The door of a vacuum chamber, 246 mm high, hangs on a strip that floats with it, 1 mm inward and 2 mm outward, as the pump squeezes its seal; 200 a year are needed. Seen from the front, and measured from the hinge axis at mid-height, two butt hinges have M4 screws 12.5 mm to the left, at 63 and 97 mm up and down; two 12 mm guide pins sit 13.75 mm to the left, 110 mm up and down, and slide in the chamber; a 3 mm earth lead leaves the panel 4.75 mm to the left and 80 mm up, and ends under an M4 screw head on the door's edge, 80 mm down and 10 mm behind the door's front. The strip's front is flush with the door's, 5 mm behind the hinge axis and 26 mm in front of the panel, and 100 N may press down on the open door's handle, 288 mm from that axis.

The strip has to hold two pins stiffly and leave a path for the earth lead. I mill it from 6061 bar and anodise it, as it shows beside the door.

Its thickness follows from the float: 26 mm to the panel less 1 mm of inward travel is 25 mm. That depth is useful, as the pins are pressed 18 mm into reamed holes. With the door open at right angles, the handle is 288 + 5 + 16 = 309 mm from the middle of these seats. Shared by two pins, 100 N then causes a bearing pressure of about 6 × 50 × 309 / (12 × 18²) = 24 MPa, which 6061-T6 carries easily. The holes are blind, so the pins don't show at the front.

The strip is 30 mm wide and as high as the door. A rebate along the hinge side, 8 mm wide, 20 mm deep and 190 mm long, hides the earth lead and clears the screw head on the door. It stops 9 mm short of the pin seats, which keep solid metal all round.

The model, in CadQuery:

```python
"""Hinge strip. The origin is the middle of its back, 15.25 mm left of the hinge axis; y points up and z to the front.

DOOR_X, HINGE_X, STRIP_X and SLIDE_X count from the cabinet's left side.
"""

from math import radians, tan
import cadquery as cq

DOOR_X = 207
DOOR_W = 306
DOOR_H = 246
DOOR_EDGE = 0.8
DOOR_GAP, STRIP_W, STRIP_T = 0.5, 30, 25
HINGE_X = DOOR_X - DOOR_W / 2 - DOOR_GAP / 2
STRIP_X = HINGE_X - DOOR_GAP / 2 - STRIP_W / 2
SLIDE_X = 40
SLIDE_VS = (-110, 110)
SLIDE_D = 12
SLIDE_SEAT = 18
REBATE_W, REBATE_L, REBATE_DEPTH, REBATE_R = 8, 190, 20, 6  # in the strip, for the door's earth lead
HINGE_RISE = 80
HINGE_HOLE_U = 12.5
HINGE_HOLE_V = 17
HINGE_HOLE_VS = [s * HINGE_RISE + t * HINGE_HOLE_V for s in (-1, 1) for t in (-1, 1)]
PITCH = {3: 0.5, 4: 0.7, 5: 0.8, 6: 1, 12: 1.75}
DRILL_POINT = 140
REAM_STOCK, REAM_RUN_OUT = 0.2, 2  # a blind reamed hole is drilled so much narrower and deeper


def drilled(d, core_d, depth, core_depth, at):
    """Blind holes up from z = 0, each with a narrower core that ends in the drill's point."""
    r, core_r = d / 2, core_d / 2
    tip = core_r / tan(radians(DRILL_POINT / 2))
    tool = (
        cq.Workplane("XZ")
        .polyline([(0, 0), (r, 0), (r, depth), (core_r, depth), (core_r, core_depth), (0, core_depth + tip)])
        .close()
        .revolve(360, (0, 0, 0), (0, 1, 0))
        .val()
    )
    return cq.Workplane("XY").pushPoints(at).eachpoint(lambda loc: tool.moved(loc))


def tapped(d, depth, at):
    """Blind threads down from the top, with the core hole three pitches deeper."""
    holes = drilled(d, d - PITCH[d], depth, depth + 3 * PITCH[d], [(x, -y) for x, y in at])
    return holes.rotate((0, 0, 0), (1, 0, 0), 180).translate((0, 0, STRIP_T))


seats = [(SLIDE_X - STRIP_X, v) for v in SLIDE_VS]
hinge_holes = [(HINGE_X - HINGE_HOLE_U - STRIP_X, v) for v in HINGE_HOLE_VS]

rebate = (
    cq.Workplane("XY")
    .center(STRIP_W / 2, 0)
    .rect(2 * REBATE_W, REBATE_L)
    .extrude(REBATE_DEPTH)
    .edges("|Z")
    .fillet(REBATE_R)
)

result = (
    cq.Workplane("XY")
    .rect(STRIP_W, DOOR_H)
    .extrude(STRIP_T)
    .faces(">Z")
    .edges()
    .chamfer(DOOR_EDGE)
    .cut(tapped(4, 9, hinge_holes))
    .cut(drilled(SLIDE_D, SLIDE_D - REAM_STOCK, SLIDE_SEAT, SLIDE_SEAT + REAM_RUN_OUT, seats))
    .cut(rebate)
)
```
